The push blade of a tracked machine swings on a pin at each side of the nose, and a cylinder above lifts it. Each pair of pins spans from the hull wall to an inner support, which is this part. Forty are needed a year.

Datum: the blade pin's axis, x forward, z up.

- Blade pin at (0, 0), cylinder pin at (2, 392); both 40 mm in diameter.
- Between this part and the hull wall turn hubs 108 mm wide, in a gap of 110.
- The nose plate's outer face runs from (−90, 75) to (−60, 410). Below z 75 it bends away.
- Each pin is kept by a 90 × 40 × 6 plate on the side away from the gap. Its two M10 screws are 60 apart, on a line 35.2 from the pin's axis, at any angle.
- Worst load with the blade against an obstacle: 24 kN at the blade pin, and 16 kN at the cylinder pin, pulling down and forward.
- Mud, water and stones.

One plate carries both pins, so the laser sets their 392 mm spacing and no welding jig has to. It is 10 mm S355. The blade pin's 24 kN on 40 × 10 mm is 60 MPa in the hole. Holes of 40.4 mm let the pins slide in.

The rear edge follows the nose plate from z 75 to 415. It starts where the plate's bend ends, so the weld has a flat face to sit on. The plate is narrower between the pins.

Around the blade pin at least 34 mm of steel remains. Above the cylinder pin there are only 13. Against an obstacle that pin pulls downward, into the body of the plate. But when the cylinder presses the blade down, it pushes the pin up: its 50 mm bore at 250 bar gives at most 49 kN, half of it on this plate. Those 24.5 kN on two sections of 13 × 10 mm are 94 MPa of shear, under half of the 205 at which S355 yields, so 13 is enough.

The keepers' M10 holes are tapped straight into the plate. One keeper stands above the blade pin. The other hangs below the cylinder pin, where the plate is wide enough for it.

The part in CadQuery (millimetres):

```python
"""Blade cheek, in the machine's coordinates: the datum, the blade pin's axis, is at x 430, z 205."""

import math
import cadquery as cq

BLADE_PIVOT = (430, 205)
BLADE_RAM_TOP = (432, 597)
LUG, BIG_PIN, PIN_PLAY, PIN_GROOVE = 10, 40, 0.4, 5
KEEPER_WIDTH, KEEPER_SCREW, KEEPER_PITCH = 40, 10, 60
KEEPER_WAY = {"blade": 90, "blade top": 250}  # degrees from +x
BELLY_Z = 225
BELLY = [(-1735, 494), (-1588, 381), (-1168, BELLY_Z), (335, BELLY_Z), (372, 640), (290, 745)]
BLADE_CHEEK = [(350, 215, 10), (385, 150, 30), (485, 150, 45), (485, 270, 20), (425, 372, 40), (415, 500, 30), (480, 535, 25), (470, 638, 30)]


def polar(r, degrees, about=(0, 0)):
    return about[0] + r * math.cos(math.radians(degrees)), about[1] + r * math.sin(math.radians(degrees))


def height_at(line, x):
    """Where the straight line through two corners passes x."""
    (x0, z0), (x1, z1) = line
    return z0 + (z1 - z0) * (x - x0) / (x1 - x0)


def keeper_screws(at, joint):
    way = KEEPER_WAY[joint]
    offset = BIG_PIN / 2 - PIN_GROOVE + 0.2 + KEEPER_WIDTH / 2
    return [polar(KEEPER_PITCH / 2, way + turn, polar(offset, way, at)) for turn in (-90, 90)]


nose = [corner[::-1] for corner in BELLY[3:5]]
corners = [(x, z) for x, z, _ in BLADE_CHEEK] + [(height_at(nose, z), z) for z in (620, 280)]

part = (
    cq.Workplane("XZ")
    .polyline(corners).close()
    .pushPoints([BLADE_PIVOT, BLADE_RAM_TOP])
    .circle((BIG_PIN + PIN_PLAY) / 2)
    .pushPoints(keeper_screws(BLADE_PIVOT, "blade") + keeper_screws(BLADE_RAM_TOP, "blade top"))
    .circle(KEEPER_SCREW / 2)
    .extrude(LUG / 2, both=True)
)

# a corner's third number rounds it
for x, z, radius in BLADE_CHEEK:
    part = part.edges(cq.selectors.NearestToPointSelector((x, 0, z))).fillet(radius)

result = part
```
